Two upright 8 mm steel plates, 492 mm apart inside, carry a mower's radiator and oil cooler on rubber, and something must hold their tops apart so that the cores never do. Taking the plates' front upper corner as datum, the space runs back to the oil cooler at 75 mm, is closed above by a sheet-metal roof level with the plates' top edge, and has the tips of a fan turning 34 mm below it. Coolers, fluids and a hinged tower weigh about 35 kg and push sideways with about 1 kN in a jolt of three times gravity; 300 machines a year need one each.

This is a strut with 1 kN along it and little height, since the fan passes 34 mm below the roof. A flat bar uses the least height: 70 × 8 mm S235, laid flat and sawn to 492 mm, with its top level with the plates.

It leaves 26 mm to the fan and 5 mm to the oil cooler. Pinned at both ends, it would buckle at π² × 210,000 × 2,987 / 492² = 26 kN, so the thin direction is ample.

The 70 mm width is for the other direction. Welded to both plates over that length, the bar also keeps the frame's top corners square when the machine brakes.

A tube would be stiffer for its weight but would come closer to the fan. Stock bar needs only two square cuts and no holes.

The part in build123d (millimetres):

```python
"""Cooler tie. x runs rearward, y to the right and z up, from the machine's origin: the front upper corners of the two plates (the cooler sides) are at x = 1345, z = 922, and y = 0 is midway between them."""

import math
from functools import cache
from build123d import *

COOLER_Y, COOLER_T, COOLER_FRONT, COOLER_TOP = 246, 8, 1345, 922
TIE_BAR_W = 70


def outline(corners):
    """A flat face through corners (u, v), or (u, v, radius) where rounded."""
    points, runs = [Vector(*c[:2]) for c in corners], []
    for k, (p, c) in enumerate(zip(points, corners)):
        if len(c) < 3 or not c[2]:
            runs.append([p])
            continue
        a, b = (points[k - 1] - p).normalized(), (points[(k + 1) % len(points)] - p).normalized()
        half = math.acos(a.dot(b)) / 2
        runs.append([p + a * (c[2] / math.tan(half)), p + (a + b).normalized() * (c[2] / math.sin(half) - c[2]), p + b * (c[2] / math.tan(half))])
    edges = []
    for run, following in zip(runs, runs[1:] + runs[:1]):
        edges += [Edge.make_three_point_arc(*run)] if len(run) == 3 else []
        edges += [Edge.make_line(run[-1], following[0])] if (following[0] - run[-1]).length > 1e-6 else []
    return Face(Wire(edges))


def oblong(u0, u1, v0, v1, r=0):
    return [(u0, v0, r), (u1, v0, r), (u1, v1, r), (u0, v1, r)]


def slab(plane, corners, low, high, mode=Mode.ADD):
    """Extrudes an outline on a plane, between two heights above it."""
    extrude(plane.offset(low) * outline(corners), high - low, dir=plane.z_dir, mode=mode)


def block(x0, x1, y0, y1, z0, z1, r=0, mode=Mode.ADD):
    """A block whose edges along x are rounded."""
    slab(Plane.YZ, oblong(*sorted((y0, y1)), z0, z1, r), x0, x1, mode)


@cache
def make_cooler_tie():
    """Holds the tops of the cooler sides apart, so that the cores carry nothing."""
    with BuildPart() as p:
        block(COOLER_FRONT, COOLER_FRONT + TIE_BAR_W, -COOLER_Y, COOLER_Y, COOLER_TOP - COOLER_T, COOLER_TOP)
    return p.part


result = make_cooler_tie()
```
